The insert closes the neck of a radiator valve and houses its sliding pin, seal and spring. Depths are below the neck's face. The neck has an M18 x 1 thread and its relief to 9.6 mm, with a 17 mm core, then a 16 mm bore; a 13.5 x 1.5 O-ring must seal in that bore. Water enters the outlet from 16 mm down. There the hub on the 2.96 mm pin must stop, as the valve opens. A 3 x 1.5 O-ring seals the pin, kept in by a pressed bush 7.06 mm across and 1.5 mm long. On the bush, at 9.9 mm, stands a spring 7 mm across. A gland seats 3.5 mm above the neck's face; it has an M12 x 1 shank 6.5 mm long and a 10 x 1.5 O-ring on a 10.2 mm groove under its head. A cap with 28 mm of room inside covers all this. The test is at 15 bar, service at 110 °C; 100,000 a year.

Guide, seal bore and bush seat must share one axis, so they are cut in one clamping, in CW617N bar. A 19 mm hexagon, 3.5 mm high, seats on the neck, fits well inside the cap and takes a spanner.

The shank ends 16 mm down, where its flat face stops the pin's hub. The outer O-ring sits in a 13.6 mm groove, which gives 20% squeeze in the 16 mm bore. On that groove it stands 16.6 mm across, so it passes the 17 mm thread core without being cut.

From the top, a 12.5 mm counterbore squeezes the gland's ring by 23%, and the M12 thread ends in a relief. A 7.5 mm pocket clears the spring. Below come the 7 mm bush seat and a 5.4 mm seal bore, which squeezes the pin's ring by 19%. Both are open from above, so the ring, 6 mm across, is simply pushed in past a short lead-in. The last 2.4 mm is a 3.0 mm guide.

CAD program (CadQuery, mm):

```python
"""Insert."""

import math
import cadquery as cq

NECK_D = 30
INSERT_D, GLAND_D, FINE_PITCH, FINE_RELIEF = 18, 12, 1, 1.6  # M18 x 1 and M12 x 1
RELIEF_OVER = 0.3  # an inside relief is this much wider than its thread
EDGE = 0.3
OVER_CORNERS = 1.16
INSERT_RING = (13.5, 1.5)
NARROW_GROOVE = 2
GROOVE_LAND = 1.2
PLAY = 0.1
NECK_TOP = 22
CHAMBER_D = 16
INSERT_AF, INSERT_HEAD, INSERT_LENGTH, INSERT_THREAD = 19, 3.5, 16, 7.5
GUIDE_D, GUIDE_LENGTH, POCKET_D = 3, 2.4, 7.5
PIN_SEAL_D, PIN_SEAL_DEPTH, LEAD_IN = 5.4, 2.2, 0.4  # an open counterbore, closed by a pressed bush
BUSH_D = 7
BUSH_LENGTH = 1.5
GLAND_LENGTH = 6.5
GLAND_SEAL_D = 12.5
GLAND_SEAL_DEPTH = 2.2
STOP_Z = NECK_TOP - INSERT_LENGTH
BUSH_Z = STOP_Z + GUIDE_LENGTH + PIN_SEAL_DEPTH
SPRING_Z = BUSH_Z + BUSH_LENGTH  # the bush holds the pin's seal against the water and seats the spring


def revolved(contour):
    """Revolves a list of (diameter, z) about z."""
    points = [(d / 2, z) for d, z in contour]
    return (
        cq.Workplane("XZ")
        .polyline([(0, points[0][1]), *points, (0, points[-1][1])])
        .close()
        .revolve(360, (0, 0), (0, 1))
    )


def rod(d, z0, z1):
    return cq.Workplane("XY", origin=(0, 0, z0)).circle(d / 2).extrude(z1 - z0)


def outside_groove(d, z0, z1):
    return cq.Workplane("XY", origin=(0, 0, z0)).circle(NECK_D / 2).circle(d / 2).extrude(z1 - z0)


def hexagon(across_flats, z0, z1):
    over_corners = across_flats / math.cos(math.radians(30))
    return cq.Workplane("XY", origin=(0, 0, z0)).polygon(6, over_corners).extrude(z1 - z0)


def hexagon_chamfer(across_flats, z):
    """The 30 degree chamfer of a hexagon whose top is at z."""
    face, corners = 0.95 * across_flats, OVER_CORNERS * across_flats
    return [(face, z), (corners, z - (corners - face) / 2 * math.tan(math.radians(30)))]


def seal_bore(z, way):
    """The counterbore for a pin seal, with its lead-in, from its mouth at z."""
    return [(PIN_SEAL_D + 0.5, z), (PIN_SEAL_D, z + way * LEAD_IN), (PIN_SEAL_D, z + way * PIN_SEAL_DEPTH)]


LAND_D, THREAD_TOP = CHAMBER_D - PLAY, INSERT_HEAD - GLAND_SEAL_DEPTH
THREAD_FLOOR = INSERT_HEAD - GLAND_LENGTH - FINE_PITCH / 2 - FINE_RELIEF
POCKET_FLOOR, SEAL_MOUTH = SPRING_Z - NECK_TOP, BUSH_Z - NECK_TOP
INSERT_GROOVE = INSERT_RING[0] + 0.1, GROOVE_LAND - INSERT_LENGTH, GROOVE_LAND - INSERT_LENGTH + NARROW_GROOVE
INSERT_UNDERCUT = INSERT_D - 1.5 * FINE_PITCH, -FINE_RELIEF, 0
INSERT_RELIEF = GLAND_D + RELIEF_OVER, THREAD_FLOOR, THREAD_FLOOR + FINE_RELIEF
INSERT_SHANK = [(LAND_D - 2 * EDGE, -INSERT_LENGTH), (LAND_D, EDGE - INSERT_LENGTH), (LAND_D, -INSERT_THREAD - 1),
                (INSERT_D, -INSERT_THREAD), (INSERT_D, 0)]
INSERT_BORE = [(GLAND_SEAL_D + 0.4, INSERT_HEAD), (GLAND_SEAL_D, INSERT_HEAD - 0.4), (GLAND_SEAL_D, THREAD_TOP),
               (GLAND_D, THREAD_TOP - 0.25), (GLAND_D, THREAD_FLOOR), (POCKET_D, THREAD_FLOOR),
               (POCKET_D, POCKET_FLOOR + EDGE), (BUSH_D, POCKET_FLOOR), (BUSH_D, SEAL_MOUTH), *seal_bore(SEAL_MOUTH, -1)]


def hexagon_head(across_flats, height):
    return hexagon(across_flats, 0, height).intersect(
        revolved(hexagon_chamfer(across_flats, height) + [(OVER_CORNERS * across_flats, 0)])
    )


insert = (
    hexagon_head(INSERT_AF, INSERT_HEAD)
    .union(revolved(INSERT_SHANK))
    .cut(outside_groove(*INSERT_GROOVE))
    .cut(outside_groove(*INSERT_UNDERCUT))
    .cut(revolved(INSERT_BORE))
    .cut(rod(*INSERT_RELIEF))
    .cut(rod(GUIDE_D, -INSERT_LENGTH, INSERT_HEAD))
)

result = insert
```
